The stationary body of an optical encoder behind a servo motor. Heights are rearward from the motor bracket's face, angles from the lamp.

- Two bearings 17 × 26 × 5 at heights −2 to 3 and 4 to 9, preloaded against each other. The bracket's bore round them is 36.
- Glass disc, 54 across, turning at heights 11.2 to 12.3.
- Lamp can 4.7 across, at radius 21, from height 4 to 9.3, shining rearward.
- Grating 7 × 6 × 1.1, its four corners chamfered by 1, above the lamp, 0.3 below the disc. It is set by gauge on glue, which needs 0.2 of bed.
- Circuit board at height 14.5: three M3 screws on a 62 circle at 30°, 150° and 290°.
- Leaf spring 0.3 thick on the bracket's face, with M3 screws on a 69 circle at 90° and 270°.
- Around 100 °C; 5,000 a year.

Everything optical hangs on the bearing axis, so both seats and the two spring feet are turned in one chucking. The rest is an A380 die casting, which forms cup, posts and lamp pad at once.

The seats are 25.99 mm, a light press when cold. At 100 °C the aluminium has outgrown the steel rings by about 0.02 mm and the press is gone, so the outer rings are set in retaining compound. Between them stays a 1 mm shoulder, 24 mm in bore, that both outer rings bear on. The hub round them is 32 mm across and clears the bracket's bore by 2 mm a side.

The cup shields the disc, with about 1.4 mm to spare at the wall and 0.8 mm at the posts. Its floor is 2.2 mm thick. Three posts in its wall carry the board.

The lamp sits in a 4.8 mm hole through a pad. On top of the pad I mill a nest, 7.04 × 6.04 mm, at height 9.6. The grating's underside belongs at 9.8, which leaves the 0.2 mm glue bed to take up the scatter of the parts. The nest's corners have a 1 mm radius, milled with a 2 mm cutter. With a 1.5 mm radius the grating would not go in: its chamfered corners would foul the nest's by 0.06 mm.

The part in build123d (millimetres):

```python
"""Encoder base."""

import math
from build123d import *

STOCK = 0.5  # on faces that are machined
DRAFT = 1.5
CORE_DRAFT = 3
CAST_R = 2
FLOOR_R = 0.8
THREADS = {3: (2.5, 0.5, 3.4), 4: (3.3, 0.7, 4.5), 5: (4.2, 0.8, 5.5), 8: (6.8, 1.25, 9)}
DRILL_ANGLE = 118
LEAD_IN = 0.5
ENCODER_BEARING = (17, 26, 5, 19.9, 2.4)  # 6803
BOX_TAP_SPARE = 1.6
BASE_OD, BASE_ID = 61, 57.2
BASE_FLOOR_H, BASE_WALL = 4, 2.2
BASE_HUB_D, BASE_SHOULDER_D = 32, 24
BASE_SEAT_D = ENCODER_BEARING[1] - 0.01  # M6
ENCODER_BEARING_HS = (-2, 4)  # back to back on the shoulder between them
BASE_FOOT_D = 7.5
POST_PCD, POST_ANGLES, POST_D, POST_TAP_L = 62, (30, 150, 290), 6, 7.5  # uneven, so that the board fits one way only
LEAF_T = 0.3
LEAF_PCD = 69
TRACK_R = 21
LAMP_HOLE_D = 4.8
LAMP_PAD_W, LAMP_PAD_H = 10, 10.3
DISC_H = 11.2
OPTICAL_GAP = 0.3  # 8192 lines image at 0.305 in 850 nm light; set from the disc's seat within 0.02, it moves less than 0.01 over 90 K
GRATING_W = 7
GRATING_L = 6
GRATING_T = 1.1
GRATING_BED = 0.2  # glue under its corners, which takes up what bearing, hub, nest and glass scatter
NEST_PLAY, NEST_R = 0.04, 1  # the grating's milled nest, placed from the bearing seat; its corners clear the grating's chamfers
BOARD_H = 14.5


def polar(radius, angle):
    return radius * math.cos(math.radians(angle)), radius * math.sin(math.radians(angle))


def circle_of(pcd, count, start):
    return [polar(pcd / 2, start + 360 * k / count) for k in range(count)]


def lean(height, angle):
    return abs(height) * math.tan(math.radians(angle))


def turned(profile):
    """The solid of revolution about z of a closed (radius, z) outline."""
    with BuildPart() as solid:
        with BuildSketch(Plane.XZ):
            with BuildLine():
                Polyline(*profile, close=True)
            make_face()
        revolve(axis=Axis.Z)
    return solid.part


def drafted(outline, start, end, angle, end_r=0):
    """A prism from z = start to z = end that narrows by the draft angle; end_r rounds its far end."""
    with BuildPart() as prism:
        pull = (0, 0, math.copysign(1, end - start))
        extrude(Pos(0, 0, start) * outline, amount=abs(end - start), dir=pull)
        draft([face for face in prism.faces() if abs(face.normal_at().Z) < 0.5], Plane((0, 0, start), z_dir=pull), angle)
        if end_r:
            fillet(prism.faces().sort_by(Axis((0, 0, 0), pull))[-1].edges(), end_r)
    return prism.part


def drill_depth(size, tap_length, spare=3):
    return tap_length + spare * THREADS[size][1]


def tapped_hole(size, length, spare=3):
    """A blind tapped hole from z = 0 downward, with its drill's point."""
    core, depth = THREADS[size][0] / 2, drill_depth(size, length, spare)
    return turned([(0, 0), (size / 2, 0), (size / 2, -length), (core, -length), (core, -depth), (0, -depth - lean(core, 90 - DRILL_ANGLE / 2))])


BASE_FEET = circle_of(LEAF_PCD, 2, 90)
POSTS = [polar(POST_PCD / 2, angle) for angle in POST_ANGLES]
BASE_TOP_H = BASE_FLOOR_H + BASE_WALL
GRATING_H = DISC_H - OPTICAL_GAP - GRATING_T
NEST_H = GRATING_H - GRATING_BED
NOSE_H, FRONT_SHOULDER_H, REAR_SHOULDER_H, BASE_HUB_H = (h + k * ENCODER_BEARING[2] for h in ENCODER_BEARING_HS for k in (0, 1))
BASE_BORE = [  # from the nose through both bearing seats
    (BASE_SEAT_D / 2 + LEAD_IN, NOSE_H), (BASE_SEAT_D / 2, NOSE_H + LEAD_IN), (BASE_SEAT_D / 2, FRONT_SHOULDER_H), (BASE_SHOULDER_D / 2, FRONT_SHOULDER_H),
    (BASE_SHOULDER_D / 2, REAR_SHOULDER_H), (BASE_SEAT_D / 2, REAR_SHOULDER_H), (BASE_SEAT_D / 2, BASE_HUB_H - LEAD_IN), (BASE_SEAT_D / 2 + LEAD_IN, BASE_HUB_H)]


def encoder_base_casting():
    """A cup round the disc, with a bearing hub, three posts in its wall, a pad for lamp and grating, and two feet."""
    top_h, hub_r = BOARD_H + STOCK, BASE_HUB_D / 2
    with BuildPart() as casting:
        with BuildSketch(mode=Mode.PRIVATE) as cup:
            Circle(BASE_OD / 2)
            with Locations(*POSTS):
                Circle(POST_D / 2 + STOCK)
            fillet(cup.vertices(), CAST_R - STOCK)
        add(drafted(cup.sketch, BASE_FLOOR_H, top_h, DRAFT))
        with BuildSketch(mode=Mode.PRIVATE) as lugs:
            SlotCenterToCenter(LEAF_PCD, BASE_FOOT_D, rotation=90)
        add(drafted(lugs.sketch, BASE_FLOOR_H, BASE_TOP_H, CORE_DRAFT))
        with BuildSketch(mode=Mode.PRIVATE) as room:
            Circle(BASE_ID / 2)
            with Locations(*POSTS):
                Circle(POST_D / 2, mode=Mode.SUBTRACT)
            fillet(room.vertices(), CAST_R)
        add(drafted(room.sketch, top_h, BASE_TOP_H, CORE_DRAFT), mode=Mode.SUBTRACT)
        with BuildSketch(mode=Mode.PRIVATE) as pad:
            with Locations((hub_r - 2 * STOCK, 0)):
                RectangleRounded(BASE_ID / 2 - hub_r + 3 * STOCK, LAMP_PAD_W, FLOOR_R, align=(Align.MIN, Align.CENTER))
        add(drafted(pad.sketch, BASE_TOP_H, LAMP_PAD_H, CORE_DRAFT))
        add(turned([(0, NOSE_H), (hub_r - lean(BASE_FLOOR_H - NOSE_H, CORE_DRAFT), NOSE_H), (hub_r, BASE_FLOOR_H), (hub_r, BASE_TOP_H),
                    (hub_r - lean(BASE_HUB_H - BASE_TOP_H, CORE_DRAFT), BASE_HUB_H), (0, BASE_HUB_H)]))
        with Locations(*BASE_FEET):
            add(turned([(0, LEAF_T - STOCK), (BASE_FOOT_D / 2 - STOCK, LEAF_T - STOCK), (BASE_FOOT_D / 2 - STOCK / 2, BASE_FLOOR_H), (0, BASE_FLOOR_H)]))
        mouth_r, floor_r, waist_r = BASE_SEAT_D / 2 - STOCK / 2, BASE_SEAT_D / 2 - STOCK, BASE_SHOULDER_D / 2 - STOCK / 2
        add(turned([(0, NOSE_H), (mouth_r, NOSE_H), (floor_r, FRONT_SHOULDER_H - STOCK), (waist_r, FRONT_SHOULDER_H - STOCK), (waist_r - STOCK / 2, REAR_SHOULDER_H + STOCK),
                    (floor_r, REAR_SHOULDER_H + STOCK), (mouth_r, BASE_HUB_H), (0, BASE_HUB_H)]), mode=Mode.SUBTRACT)
        with Locations((TRACK_R, 0)):
            lamp_r = (LAMP_HOLE_D - STOCK) / 2
            add(turned([(0, BASE_FLOOR_H), (lamp_r, BASE_FLOOR_H), (lamp_r - lean(LAMP_PAD_H - BASE_FLOOR_H, CORE_DRAFT), LAMP_PAD_H), (0, LAMP_PAD_H)]), mode=Mode.SUBTRACT)
    return casting.part


with BuildPart() as base:
    add(encoder_base_casting())
    # turned: both bearing seats and the feet
    add(turned([(0, NOSE_H), *BASE_BORE, (0, BASE_HUB_H)]), mode=Mode.SUBTRACT)
    with Locations(*[(x, y, LEAF_T) for x, y in BASE_FEET]):
        Cylinder(BASE_FOOT_D / 2, 2 * STOCK, align=(Align.CENTER, Align.CENTER, Align.MAX), mode=Mode.SUBTRACT)
    # milled: the board's seat, the grating's nest and the holes
    split(bisect_by=Plane.XY.offset(BOARD_H), keep=Keep.BOTTOM)
    with BuildSketch(Plane.XY.offset(NEST_H)):
        with Locations((TRACK_R, 0)):
            RectangleRounded(GRATING_W + NEST_PLAY, GRATING_L + NEST_PLAY, NEST_R)
    extrude(amount=GRATING_T, mode=Mode.SUBTRACT)
    with Locations((TRACK_R, 0)):
        Hole(LAMP_HOLE_D / 2)
    with Locations(*BASE_FEET):
        Hole(3 / 2)  # M3
    with Locations(*[(x, y, BOARD_H) for x, y in POSTS]):
        add(tapped_hole(3, POST_TAP_L, BOX_TAP_SPARE), mode=Mode.SUBTRACT)

result = base.part
```
